This arm carries the seat that lifts a 100 kg patient from sitting to standing. The datum is its pivot axis, with the seat raised.

At the pivot sits a fixed boss of 32 mm diameter. Two 5 mm side lugs, 30 mm apart inside, turn about its axis and hold the arm; they reach 95 mm behind the pivot. The seat's sleeve, 31 mm square inside, slides on an upright leg centred 173 mm behind the pivot. It locks anywhere from 222 to 320 mm above the pivot. The lock is an M8 knob at the rear that pulls on a channel nut 20 mm wide, inside the arm.

The arm swings down 85° to the rear. There, with the seat slid fully out, 981 N acts 320 mm beyond the end of the lugs. We need 250 a year.

A single bent tube joins the lugs to the sliding seat without a weld at the corner, where bending is high. I use 30 x 30 x 3 mm square tube in S355: it fits between the lugs, runs in the 31 mm sleeve, and its 24 mm bore takes the channel nut.

At the end of the lugs the moment is 981 N x 0.32 m = 314 N m. With a section modulus of about 2480 mm³ that gives 126 MPa, well under the 355 MPa yield.

The tube starts 22 mm behind the pivot, which leaves 6 mm to the boss. It turns up through 90° on a 60 mm radius and ends at 380 mm, beyond the highest lock position. The 9 mm slot is cut in the rear wall only, from 222 to 320 mm, where the moment has fallen to about a third.

The part in CadQuery (millimetres):

```python
"""Seat arm."""

import cadquery as cq

CLEAR = {3: 3.4, 4: 4.5, 5: 5.5, 6: 6.6, 8: 9, 10: 11, 12: 13}  # clearance holes, ISO 273
HEAVY_WALL = 3
RAIL = 30
ARM_START, ARM_REACH, ARM_TOP, ARM_R = 22, 173, 380, 60
ARM_SLOT = (222, 320)


def bent(size, radius, path):
    """Sweeps a rounded square along a path."""
    flat = size - 2 * radius
    return (
        cq.Workplane("XZ", origin=(0, ARM_START, 0))
        .rect(flat, flat)
        .offset2D(radius)
        .sweep(path)
    )


ARM_PATH = (
    cq.Workplane("YZ")
    .moveTo(ARM_START, 0)
    .lineTo(ARM_REACH - ARM_R, 0)
    .tangentArcPoint((ARM_REACH, ARM_R), relative=False)
    .lineTo(ARM_REACH, ARM_TOP)
    .wire()
    .val()
)


def make_seat_arm():
    arm = bent(RAIL, HEAVY_WALL + 1, ARM_PATH).cut(bent(RAIL - 2 * HEAVY_WALL, 1, ARM_PATH))
    low, high = ARM_SLOT
    slot = (
        cq.Workplane("XZ", origin=(0, ARM_REACH, (low + high) / 2))
        .slot2D(high - low + CLEAR[8], CLEAR[8], 90)
        .extrude(-RAIL)
    )
    return arm.cut(slot)


result = make_seat_arm()
```
